A press brake's bed bows under load, so its die table must rise in the middle. This slider lifts it. Zero is mid-length, on the floor of its 60.1 wide channel.

- Moving 40 to the right, it lifts the middle 2.2, and each place x by 1 - (x/1,550)² of that.
- Table: 14 feet, 60 wide, 200 apart from x = ±100. Each reaches from 45 left to 75 right of its centre, where it stands 31 up. Between feet the table is 45 up.
- Bronze nut: on the left end, at x = -1,500; four M6 screws at ±21, 10 and 32 up. Its 20 mm spindle, 20 up, reaches x = -1,450.
- Right: end plate at 1,550; keep 4 of overrun.
- Switches in the back wall, 38 up, at x = -1,430 and -1,390, sense an edge.
- Grease enters from behind, 7 up, every 400 from x = -1,200.

Load: 506 kN per metre. 150 a year.

The lift is 2.2 for 40 of travel, so the slope is 0.055 in the middle. It falls to 0.016 at the outermost of 14 ramps. Greased steel has a friction of about 0.1, so the load cannot push the wedge back.

Each foot carries about 506 x 0.2 = 101 kN, or 101,000 / (120 x 60) = 14 MPa. The ramps slide under such feet for years, so the wedge is 42CrMo4, nitrided and ground. All ramps are milled in one set-up, since their heights set the bend angle.

A ramp is 180 long: 120 for the foot, 40 for travel and 20 to spare. The right end stops at 1,506, which leaves travel and overrun.

At the left a lug, 43 high, takes the nut's screws and has a bore for the spindle. Its edge works the switches.

Grooves along the back, 200 long, stay in front of their grease inlets throughout the travel. Drillings lead on to each ramp and the sole.

The wedge weighs 42 kg, and the two M8 holes, 16 deep, at x = ±1,410 are for eye bolts. They lie outside the ramps, since the gaps between ramps are only 20 wide: an M10 eye bolt's collar is 25 across and cannot seat there. On the left, lug and ramp stand 40 apart, so the 20 collar of an M8 eye bolt lies flat, and on the right there is more room. Each M8 eye bolt may carry 140 kg straight up.

The part in build123d (millimetres):

```python
"""Crowning wedge. The channel's floor lies at z = 825."""

from build123d import *

X, Y, Z = Vector(1, 0, 0), Vector(0, 1, 0), Vector(0, 0, 1)
CUT = Mode.SUBTRACT
SIDES = (-1, 1)  # left, right


def about(middle, width):
    return middle - width / 2, middle + width / 2


def row(count, pitch, middle=0):
    return [middle + (k - (count - 1) / 2) * pitch for k in range(count)]


def rounds(starts, way, d, length, mode=Mode.ADD):
    """Round bosses, or holes, that run from each start along way."""
    with Locations(*[Plane(Vector(start), z_dir=way).location for start in starts]):
        Cylinder(d / 2, length, align=(Align.CENTER, Align.CENTER, Align.MIN), mode=mode)


def outline(plane, corners):
    """A sketch through corners (u, v), or (u, v, radius) where they are rounded."""
    with BuildSketch() as sketch:
        Polygon(*[corner[:2] for corner in corners], align=None)
        for u, v, radius in [corner for corner in corners if len(corner) == 3]:
            fillet(sketch.vertices().sort_by_distance((u, v, 0))[0], radius)
    return plane * sketch.sketch


def prism(axis, span, corners, mode=Mode.ADD):
    """An outline extruded over span: corners are (y, z) along X, (x, z) along Y, (x, y) along Z."""
    plane = Plane.YZ if axis is X else Plane.XZ if axis is Y else Plane.XY
    extrude(outline(plane, corners).moved(Pos(axis * min(span))), amount=abs(span[1] - span[0]), dir=axis, mode=mode)


def slot(axis, span, a, b, width, mode=CUT):
    """A round-ended slot from centre a to centre b."""
    along = (Vector(b) - Vector(a)).normalized() * (width / 2)
    ends = [Vector(p) + Vector(-along.Y, along.X) * s for p, s in ((a, 1), (b, 1), (b, -1), (a, -1))]
    prism(axis, span, [(p.X, p.Y) for p in ends], mode)
    lift = lambda u, v: (min(span), u, v) if axis is X else (u, min(span), v) if axis is Y else (u, v, min(span))
    rounds([lift(*a), lift(*b)], axis, width, abs(span[1] - span[0]), mode)


SHEET = 2  # covers; every bend has an inside radius of one thickness
PITCH = {4: 0.7, 5: 0.8, 6: 1, 8: 1.25, 10: 1.5, 12: 1.75, 16: 2, 20: 2.5, 24: 3, 30: 3.5}
CAP = "ISO4762"


class Screws:
    """A pattern of like screws. at: under their heads; way: where they point; grip: what they pass before their thread; sunk: depth of the counterbore."""
    def __init__(self, standard, d, length, grip, way, at, sunk=0):
        self.standard, self.d, self.length, self.grip, self.way, self.at, self.sunk = standard, d, length, grip, way, at, sunk

    def past(self, depth):
        return [Vector(p) + self.way * depth for p in self.at]


def tapped(*patterns, through=0):
    for s in patterns:
        rounds(s.past(s.grip), s.way, s.d, through or s.length - s.grip + 2 * PITCH[s.d], CUT)


class Bores:
    """Like holes that take no screw of the machine. at: their mouths; way: into the piece."""
    def __init__(self, d, depth, way, at):
        self.d, self.depth, self.way, self.at = d, depth, way, at

    def places(self, depth=0):
        return [Plane(Vector(p) + self.way * depth, z_dir=-self.way).location for p in self.at]


def bores(*each):
    for holes in each:
        rounds(holes.at, holes.way, holes.d, holes.depth, CUT)


LENGTH = 3100  # bend length
FRAME_X, FRAME_T = 1330, 60  # side frames and cylinders
FRAME_IN, FRAME_OUT = about(FRAME_X, FRAME_T)
FRAME_TOP = 2440
THROAT = 410
OVERRUN = 5
SCALE_FRAME_X = (1388, 1403)
SCALE_Y = 205
SCALE_HEAD_Z = 1550
LINK_X = (1406, 1421)
SCALE_ROD = 80
LINK_Z = SCALE_HEAD_Z - SCALE_ROD
DIE_SEAT = 930
CROWN_SLOT, CROWN_FLOOR = 30, 825
TABLE_UNDER = 870
RAMPS, RAMP_LONG, RAMP_ROOT, RAMP_Z, RAMP_SLOPE, CROWN_TRAVEL = row(14, 200), 180, 2, 856, 0.055, 40  # the middle rises 2.2
CROWN_OVERRUN = 4  # from the limit switch to the end plate
CROWN_AXIS = 845
CROWN_D = 20
CROWN_NUT_X = (-1540, -1500)
CROWN_TIP = -1450
CROWN_NUT_SCREWS = Screws(CAP, 6, 45, 33, X, [(CROWN_NUT_X[0] + 7, y, z) for y in about(0, 42) for z in about(CROWN_AXIS + 1, 22)], 7)
CROWN_SCREW_ROOM = Bores(CROWN_D + 2, CROWN_TIP - CROWN_NUT_X[1] + 5, X, [(CROWN_NUT_X[1], 0, CROWN_AXIS)])
WEDGE_LAND, WEDGE_LUG = RAMP_Z - 8, CROWN_TIP + 20
GREASE_Z, GREASE_W, GREASE_DEEP, GREASE_D = 832, 6, 1.5, 4  # each nipple feeds two ramps and the sole under them
RAMP_PAIRS = list(zip(RAMPS[::2], RAMPS[1::2]))
WEDGE_FEEDS = Bores(GREASE_D, CROWN_SLOT + OVERRUN, -Y, [(x, CROWN_SLOT, GREASE_Z) for x in RAMPS])
WEDGE_RISERS = Bores(GREASE_D + 1, RAMP_Z - CROWN_FLOOR, Z, [(x, 0, CROWN_FLOOR) for x in RAMPS])
WEDGE_EYES, TABLE_EYES = [Bores(d, 16, -Z, [(x, 0, z) for x in about(0, apart)]) for d, apart, z in ((8, 2820, WEDGE_LAND), (10, 1600, DIE_SEAT))]  # the wedge's lie outside its ramps, where an eye bolt's collar has room
HOOD_Z = (1922, 2737)
FASCIA_Z = (2180, 2720)
NOTCH_Z = 2280
LAMP_LONG = 1720
LAMP_Y = (-85, -55)
LAMP_ENTRY = Bores(12, SHEET, Z, [(30 - LAMP_LONG / 2, sum(LAMP_Y) / 2, NOTCH_Z)])
BOSS_HIGH = 15  # welded bosses, tapped M8
CABINET_Y = (620, 1420)
CABINET_Z = (880, 2080)
CABINET_DEEP = 278
CABINET_DOOR_DEEP = 20
CABINET_FACE = -FRAME_OUT - CABINET_DEEP - 2 - CABINET_DOOR_DEEP
CABINET_MOUTH = -FRAME_OUT - CABINET_DEEP
MOUNT_T = 3
MOUNT_FACE = -FRAME_OUT - SHEET - BOSS_HIGH - MOUNT_T


def on_cabinet(y, z, x=CABINET_FACE):
    return Plane((x, y, z), x_dir=-Y, z_dir=-X).location


class Module:
    """What clips onto a rail. wide: along it; ways: wire entries in its upper and in its lower side."""
    def __init__(self, wide, high, deep, ways):
        self.wide, self.high, self.deep, self.ways = wide, high, deep, ways


MODULES = {"End clip": Module(9.5, 48, 35, 0), "Terminal strip": Module(31.2, 48, 47, 6), "Valve terminals": Module(72.8, 48, 47, 14), "Supply terminals": Module(51, 48, 47, 5), "Motor terminals": Module(40.8, 48, 47, 4),
           "Pump breaker": Module(54, 85, 74, 3), "Pump contactor": Module(55, 114, 135, 4), "Soft starter": Module(45, 125, 120, 4), "Crowning breaker": Module(45, 97, 92, 3),
           "Crowning contactor": Module(45, 58, 78, 4), "Drive breaker": Module(18, 85, 74, 1), "Supply breaker": Module(18, 85, 74, 1), "Power supply": Module(85, 125, 130, 6),
           "Circuit protector": Module(36, 90, 80, 4), "Safety controller": Module(135, 100, 115, 25), "Axis controller": Module(130, 100, 80, 17), "Valve amplifier": Module(110, 100, 80, 18)}
RAIL_ROWS = {1050: ["Terminal strip"] * 11 + ["Supply terminals"], 1295: ["Circuit protector", "Safety controller", "Axis controller", "Valve amplifier"],
             1590: ["Drive breaker", "Supply breaker", "Power supply", "Crowning contactor", "Crowning contactor", "Crowning breaker", "Soft starter", "Pump contactor", "Pump breaker"],
             1850: ["Terminal strip"] * 2 + ["Valve terminals"] * 2 + ["Terminal strip", "Motor terminals"]}  # height of the rail -> what it carries, from the front of the machine backward
DIN_RAIL_Y = 1030
DUCT_Z = (1155, 1435, 1745)
TERMINAL_RAILS, DUCTS = [[Plane((MOUNT_FACE, DIN_RAIL_Y, z), x_dir=Y, z_dir=-X).location for z in heights] for heights in (RAIL_ROWS, DUCT_Z)]
SERVO_DRIVE = on_cabinet(722, 1590, MOUNT_FACE)
BOND_GLAND = Plane((-FRAME_OUT - 60, CABINET_Y[0] + 42, CABINET_Z[0]), z_dir=-Z).location  # for the frame's earth wire


def rail_row(k):
    """Names and places of what the k-th rail carries, between two end clips."""
    names = ["End clip", *list(RAIL_ROWS.values())[k], "End clip"]
    widths = [MODULES[name].wide for name in names]
    return [(name, TERMINAL_RAILS[k] * Pos(sum(widths[:n]) + (widths[n] - sum(widths)) / 2, 0, 2)) for n, name in enumerate(names)]


def clipped(name):
    return [place for k in range(len(RAIL_ROWS)) for other, place in rail_row(k) if other == name]


def entry(place, rank=0):
    """The gland in the cabinet's floor or roof that lines up with a place on the mounting plate; glands stand in two ranks."""
    upper = place.position.Z > max(DUCT_Z)
    return Plane((MOUNT_FACE - 50 - 40 * rank, place.position.Y, CABINET_Z[upper]), z_dir=Z if upper else -Z).location


CABINET_GLANDS = [entry(strip, k % 2) for k, strip in enumerate(clipped("Terminal strip"))] + [BOND_GLAND] + [entry(SERVO_DRIVE * Pos(x, 0, 0), 1) for x in about(0, -40)]


def ramp(middle, x):
    """A point of the wedge ramp about middle: the ramps are steepest in the middle of the bed."""
    return middle + x, RAMP_Z - x * RAMP_SLOPE * (1 - (middle / (LENGTH / 2)) ** 2)


def wedge_ramps():
    return [[ramp(x, end) for end in about(0, RAMP_LONG)] for x in RAMPS]


def wedge_top():
    """From the lug that carries the nut to the far end."""
    lug, top = WEDGE_LUG, TABLE_UNDER - 2
    ramps = [point for a, b in wedge_ramps() for point in ((a[0], WEDGE_LAND, RAMP_ROOT), a, b, (b[0], WEDGE_LAND, RAMP_ROOT))]
    return [(CROWN_NUT_X[1], top), (lug, top), (lug, WEDGE_LAND, RAMP_ROOT), *ramps, (LENGTH / 2 - CROWN_TRAVEL - CROWN_OVERRUN, WEDGE_LAND)]


def grease_grooves():
    """The side that each opens to, its floor and the centres of its ends: along the back past a nipple, and aslant over sole and ramp, where the table's pad always covers it."""
    back = [(Y, CROWN_SLOT - 2 * GREASE_DEEP, [(x, GREASE_Z) for x in ramps]) for ramps in RAMP_PAIRS]
    aslant = lambda x, half: [(x + s * half, s * (CROWN_SLOT - 10)) for s in SIDES]
    return back + [(-Z, CROWN_FLOOR + GREASE_DEEP, aslant(x, 70)) for x in RAMPS] + [(Z, RAMP_Z - 2 * GREASE_DEEP, aslant(x, 25)) for x in RAMPS]


ties = {}  # name -> the copy that its mount sticks on, and the mount's place


def stick(name, on, at, out, along):
    ties[name] = on, Plane(at, x_dir=along, z_dir=out).location


for s, hand in zip(SIDES, ("left", "right")):
    n, frame = (3 + s) // 2, f"{hand.title()} side frame-1"
    stick(f"{hand} link", f"Scale link-{n}", (s * LINK_X[1], 110, LINK_Z + 15), X * s, -Z)
    stick(f"{hand} scale", f"Scale frame-{n}", (s * SCALE_FRAME_X[1], SCALE_Y + 52, 1620), X * s, Z)
    for name, z in (("high", 1300), ("low", 760)):
        stick(f"{hand} throat {name}", f"Scale frame-{n}", (s * SCALE_FRAME_X[1], THROAT + 55, z), X * s, -Z)
    for name, y, z, along in (("rear", 1400, 200, Z), ("middle", 1000, 470, -Y)):
        stick(f"{hand} {name}", frame, (s * FRAME_IN, y, z), X * -s, along)
    stick(f"{hand} top", frame, (s * FRAME_X, 640, FRAME_TOP), Z, Y)
stick("fascia", "Fascia-1", (LAMP_ENTRY.at[0][0], LAMP_Y[0], FASCIA_Z[1] - SHEET), -Z, Y)
for name, x in (("inner", -1020), ("outer", -1380)):
    stick(f"hood {name}", "Hood top-1", (x, 20, HOOD_Z[1] - SHEET), -Z, -X)
stick("lamp", "Left side frame-1", (-FRAME_OUT, 740, 2340), -X, Y)
stick("pendant", "Left side frame-1", (-FRAME_OUT, 545, 2070), -X, Z)
for name, place in zip(("servo encoder", "servo motor"), CABINET_GLANDS[-2:]):
    stick(name, "Mounting plate-1", (MOUNT_FACE, place.position.Y, 1220), -X, Z)
stick("drive", "Mounting plate-1", (MOUNT_FACE, 745, DUCT_Z[2]), -X, Y)
stick("wall", "Cabinet-1", (CABINET_MOUTH + 80, CABINET_Y[1] - SHEET, 1060), -Y, Z)
for name, y, z in (("door", 1365, 1530), ("fan", 1235, 1400)):
    stick(name, "Cabinet door-1", (CABINET_FACE + SHEET, y, z), X, Z)

top = wedge_top()
with BuildPart() as wedge:
    prism(Y, about(0, 2 * CROWN_SLOT), [(top[-1][0], CROWN_FLOOR), (top[0][0], CROWN_FLOOR), *top])
    tapped(CROWN_NUT_SCREWS)
    for side, floor, ends in grease_grooves():
        slot(Y if side is Y else Z, (floor, floor + 10 * (side.Y + side.Z)), *ends, GREASE_W)
    bores(CROWN_SCREW_ROOM, WEDGE_EYES, WEDGE_FEEDS, WEDGE_RISERS)

result = wedge.part
```
